To change a transformer's ratio from outside, a handle above the cover must turn a pinion in the oil below by up to 120° each way, with about 8 N m at most and no leak at 35 kPa. Heights from the cover's top face: a fixed gland has a 16 mm bore from -25 to 25 mm; the handle rests at 25 mm, is 28 mm high, drives through a 10 mm square hole in its lowest 20 mm, and must lift 6 mm against a washer held by an M5 screw; the pinion, with a 16 mm bore and a 4 mm cross pin at -34 mm, goes on from below, and a bar with a 10 mm bearing hole has its top at -95 mm. The upper end meets damp air; 300 are needed a year.

Handle, seal, pinion and bearing share one axis, so a single turned shaft, 174 mm long, joins them. Stainless steel keeps the sealing length free of rust where damp air reaches it.

The body is 15.94 mm across, for a running fit in the gland. Two grooves, 12 mm at the bottom, hold O-rings of 2.5 mm section, which the bore squeezes to 2 mm; the second backs up the first. A slight taper at the top of the body lets them slip on.

Above it stands a 9.9 mm square, 34 mm long: 28 for the handle and 6 for its lift. Its corners stay inside the round, which leaves a shoulder for the handle to rest on. At 8 N m the square sees 8,000 / (0.208 × 9.9³) = 40 MPa. The M5 thread goes 14 mm into its end.

The foot steps down to a 9.94 mm journal, 20 mm long, and the step carries the shaft on the bar. Nothing below is wider than the body, so the pinion slides on from beneath.

The part in build123d (millimetres):

```python
"""Tap shaft. From the cover's top face on z = 0; its foot runs in the contact bar."""

from build123d import *

UP, DOWN, RIGHT, LEFT, BACK, FRONT = (0, 0, 1), (0, 0, -1), (1, 0, 0), (-1, 0, 0), (0, 1, 0), (0, -1, 0)
HANGING = (Align.CENTER, Align.CENTER, Align.MAX)
FIN_Z1 = 1260
NECK_H = 35
RIM_T = 15
NECK_Z = FIN_Z1 - 1
RIM_Z = NECK_Z + NECK_H
STOP = 6
COVER_T = 10
COVER_Z = RIM_Z + RIM_T + STOP
TOP_Z = COVER_Z + COVER_T
GLAND_H = 25
SHAFT_D, SHAFT_PLAY, SQUARE, SQUARE_PLAY, JOURNAL_D, JOURNAL_L, SHAFT_TAP_L = 16, 0.06, 10, 0.1, 10, 20, 14
ORING_ZS, GROOVE_D, GROOVE_W, LEAD_IN = (0, 12), 12, 3.4, (0.5, 1.5)  # for O-rings 12 x 2.5
HANDLE_H = 28
HANDLE_LIFT = 6
PIN_Z = 1215
TAP_BAR_H = 30
CROSS_PIN_D = 4
CROSS_PIN_Z = 1291
SHAFT_SHOULDER, SHAFT_TOP = PIN_Z + TAP_BAR_H / 2 - TOP_Z, GLAND_H + HANDLE_H + HANDLE_LIFT


def at(x=0, y=0, z=0, way=UP):
    """A place whose z axis points along way."""
    turns = {UP: (0, 0, 0), DOWN: (180, 0, 0), RIGHT: (0, 90, 0), LEFT: (0, -90, 0), BACK: (-90, 0, 0), FRONT: (90, 0, 0)}
    return Location((x, y, z), turns[way])


def turned(*profile):
    """A body of revolution about z from (radius, z) corners; a third number rounds that corner."""
    with BuildPart() as p:
        with BuildSketch(Plane.XZ) as s:
            Polygon(*[c[:2] for c in profile], align=None)
            for r, z, radius in (c for c in profile if len(c) == 3):
                fillet(s.vertices().sort_by_distance((r, z, 0))[0], radius)
        revolve(axis=Axis.Z)
    return p.part


r, journal, foot, (taper, lead) = (SHAFT_D - SHAFT_PLAY) / 2, (JOURNAL_D - SHAFT_PLAY) / 2, SHAFT_SHOULDER - JOURNAL_L, LEAD_IN
grooves = [(radius, z + k * GROOVE_W / 2) for z in ORING_ZS for radius, k in ((r, -1), (GROOVE_D / 2, -1), (GROOVE_D / 2, 1), (r, 1))]
with BuildPart() as p:
    add(turned((0, foot), (journal - 1, foot), (journal, foot + 1), (journal, SHAFT_SHOULDER), (r, SHAFT_SHOULDER), *grooves,
               (r, GLAND_H - lead), (r - taper, GLAND_H), (0, GLAND_H)))
    with Locations((0, 0, SHAFT_TOP)):
        Box(SQUARE - SQUARE_PLAY, SQUARE - SQUARE_PLAY, SHAFT_TOP - GLAND_H, align=HANGING)
        Hole(2.5, SHAFT_TAP_L)  # M5
    with Locations(at(z=CROSS_PIN_Z - TOP_Z, way=BACK)):
        Hole(CROSS_PIN_D / 2)

result = p.part
```
